- A rocking lever presses a roller against the cam that snaps a transfer switch over. Two of these plates, 10 mm apart, make up the lever and share its load.
- Datum: the pivot, a 7.9 mm pillar.
- Cam roller: its pin has 4 mm ends and stands at (1.2, 32).
- Springs: they push on a 5.9 mm cross pin at (40.5, -3), with up to 365 N for each plate. The roller answers with 365 x 40.5 / 32 = 460 N.
- The lever rocks about 10°, four times in each of 6,000 cycles.
- Spring guides run just outside the plates, with 15.5 mm clear between them. The springs themselves begin 7.5 mm above the cross pin.
- A shaft sleeve, 20.5 mm in diameter, turns beside the plates with its axis at (17, 32).
- 24,000 a year.

The plate is a flat bell crank with three holes, blanked from S355 and zinc-plated. Two of the holes are punched small and reamed for their pins.

- **Thickness:** 2.5 mm. Two plates and the 10 mm gap make 15 mm, which leaves 0.25 mm to each spring guide.
- **Pivot eye:** 16 mm round an 8 mm hole. Counting that eye alone, 365 N x 40.5 mm / 93 mm³ = 158 MPa, under half of the steel's 355 MPa yield.
- **Roller eye:** 10 mm, which passes the shaft sleeve with 0.5 mm to spare. A 12 mm eye would touch it.
- **Spring eye:** 12 mm, so its top is 6 mm above the pin and stays under the springs.
- **Inner corner:** a 10 mm radius joins the two arms, where each stroke of the springs tries to open the angle between them.

Both arms taper from the pivot outward, as the bending does.

CAD program (OpenSCAD, mm):

```openscad
// Lever plate. A bell crank, built about its pivot.

$fn = 96;

CAM_ROLLER = 10;
OPENING_FLANK = [-8.5, 6];
OPENING_R = 20;
NOTCH_R = OPENING_FLANK[0] + sqrt(pow(OPENING_R + CAM_ROLLER / 2, 2) - pow(OPENING_FLANK[1], 2));
PIVOT = [-17, -32];
LEVER_ROLLER = [-NOTCH_R, 0];
LEVER_TIP = [23.5, -35];
PILLAR_D = 8;
LEVER_T = 2.5;
LEVER_PIN = 6;
PIN_TENON = 4;
LEVER_EYES = [16, 10, 12];

eps = 0.01;

// Two round eyes and the tangents between them.
module tapered_arm(start, start_d, end, end_d) {
    hull() {
        translate(start) circle(d = start_d);
        translate(end) circle(d = end_d);
    }
}

// A profile with its sharp inner corners rounded.
module eased(r) {
    offset(r = -r) offset(delta = r) children();
}

centres = [for (p = [PIVOT, LEVER_ROLLER, LEVER_TIP]) p - PIVOT];
holes = [PILLAR_D, PIN_TENON, LEVER_PIN];

difference() {
    linear_extrude(LEVER_T)
        eased(10)
            for (i = [1, 2])
                tapered_arm(centres[0], LEVER_EYES[0], centres[i], LEVER_EYES[i]);

    for (i = [0 : 2])
        translate([centres[i][0], centres[i][1], -eps])
            cylinder(d = holes[i], h = LEVER_T + 2 * eps);
}
```
